- Job: one side of the octagonal ring that ties the arm roots of a cargo drone together.
- Datum: middle of the beam; x along it, y toward the inside of the ring.
- At each end it meets a node's flat side. That face crosses the centreline at x = ±314.7 mm and is turned 22.5° from square, so the gap is longer on the outside.
- Plates lie above and below from |x| = 236.5 mm outward, with 79.4 mm between their faces. They are bonded to the beam as well as bolted, so that nothing slips in the holes.
- M8 bolts pass upright through both plates on the centreline at x = ±252.5 and ±286.5 mm. Each stands in a spacer tube of 14 mm.
- Load: 1.5 kN m of upright bending at full thrust.
- Every gram counts. Outdoors, -20 to 50 °C.
- 40 a year.

Bending in the upright plane asks for a tall closed section, and 40 a year don't pay for a die. I saw 6061-T6 box, 50 × 80 × 3 mm, with both ends mitred at 22.5°.

Stock box is 80 mm high, but the plates stand 79.4 mm apart. I mill top and bottom down from |x| = 232.5 mm to the ends, so the plates seat flat. Holes of 14.2 mm pass the spacers.

Weight comes out where bending needs the metal least. Nine windows of 32 × 22 mm in each side wall lie near the neutral axis and save about 100 g. Three 24 mm holes through top and bottom save another 22 g, but they cost strength, so they set the weakest section. There the modulus is about 9,600 mm³, and 1.5 kN m gives 156 MPa against a yield of about 240 MPa. The beam is anodised all over.

CAD program (FreeCAD, mm):

```python
"""Side beam."""

import math
import FreeCAD as App
import Part
from FreeCAD import Vector

ARMS = 8
STEP = 360 / ARMS
HALF = STEP / 2
COS, TAN = (f(math.radians(HALF)) for f in (math.cos, math.tan))
APOTHEM = 880  # centre to the middle of a ring beam
BOX_W, BOX_H, BOX_WALL, BOX_R = 50, 80, 3, 4
LAND_H, LAND_OVER = 79.4, 4  # under the plates the box is milled to the height of the nodes and the spacer tubes
SLEEVE_HOLE = 14.2
WINDOW_PITCH, WINDOW_R = 68, 5.5
BEAM_WINDOW, BEAM_WINDOWS, BEAM_WINDOW_DROP = (32, 22), 9, 6
BEAM_HOLE_D, BEAM_HOLES = 24, [(140 * k, 0) for k in (-1, 0, 1)]
BEAM_BOLTS = (78, 112)  # from the corner; the heads stand proud of the plates
NODE_W = 92
CORNER_TAB = 16


def centred_box(x, y, z):
    return Part.makeBox(x, y, z, Vector(-x / 2, -y / 2, -z / 2))


def rounded_box(x, y, z, r, axis):
    """A centred box with its four edges along the axis rounded."""
    box = centred_box(x, y, z)
    return box.makeFillet(r, [e for e in box.Edges if abs(e.CenterOfMass.dot(axis)) < 1e-6])


def box_section(length, w, h, wall, r):
    along = Vector(1, 0, 0)
    outer = rounded_box(length, w, h, r, along)
    inner = rounded_box(length, w - 2 * wall, h - 2 * wall, r - wall, along)
    return outer.cut(inner)


def hole(x, y, r):
    """An upright cylinder right through the beam."""
    return Part.makeCylinder(r, 2 * BOX_H, Vector(x, y, -BOX_H))


BEAM_WINDOW_AT = [(WINDOW_PITCH * (k - (BEAM_WINDOWS - 1) / 2), -BEAM_WINDOW_DROP) for k in range(BEAM_WINDOWS)]
BEAM_HALF = APOTHEM * TAN - NODE_W / 2 / COS
BEAM_BOLT_X = [s * (APOTHEM * TAN - d) for s in (1, -1) for d in BEAM_BOLTS]
BEAM_LAND = BEAM_BOLT_X[1] - CORNER_TAB - LAND_OVER
BEAM_LANDS = [(-BEAM_HALF - BOX_W / 4, -BEAM_LAND), (BEAM_LAND, BEAM_HALF + BOX_W / 4)]


def lands(spans):
    """What is milled off the top and the bottom of a box section, from one place along it to another."""
    room = []
    for start, end in spans:
        slabs = centred_box(end - start, BOX_W, BOX_H + 2).cut(centred_box(end - start, BOX_W, LAND_H))
        room += slabs.translated(Vector((start + end) / 2, 0, 0)).Solids
    return room


def make_ring_beam():
    """Along x; -y is the outside of the ring."""
    beam = box_section(2 * (BEAM_HALF + BOX_W), BOX_W, BOX_H, BOX_WALL, BOX_R)
    long, short = BEAM_HALF + BOX_W * TAN, BEAM_HALF - BOX_W * TAN
    outline = Part.makePolygon([
        Vector(-long, -BOX_W, -BOX_H),
        Vector(long, -BOX_W, -BOX_H),
        Vector(short, BOX_W, -BOX_H),
        Vector(-short, BOX_W, -BOX_H),
        Vector(-long, -BOX_W, -BOX_H),
    ])
    beam = beam.common(Part.Face(outline).extrude(Vector(0, 0, 2 * BOX_H)))
    window = rounded_box(BEAM_WINDOW[0], 2 * BOX_W, BEAM_WINDOW[1], WINDOW_R, Vector(0, 1, 0))
    beam = beam.cut([window.translated(Vector(x, 0, z)) for x, z in BEAM_WINDOW_AT])
    beam = beam.cut(lands(BEAM_LANDS))
    return beam.cut([hole(x, 0, SLEEVE_HOLE / 2) for x in BEAM_BOLT_X])


plain = make_ring_beam()
result = plain.cut([hole(x, y, BEAM_HOLE_D / 2) for x, y in BEAM_HOLES])
Part.show(result)
```
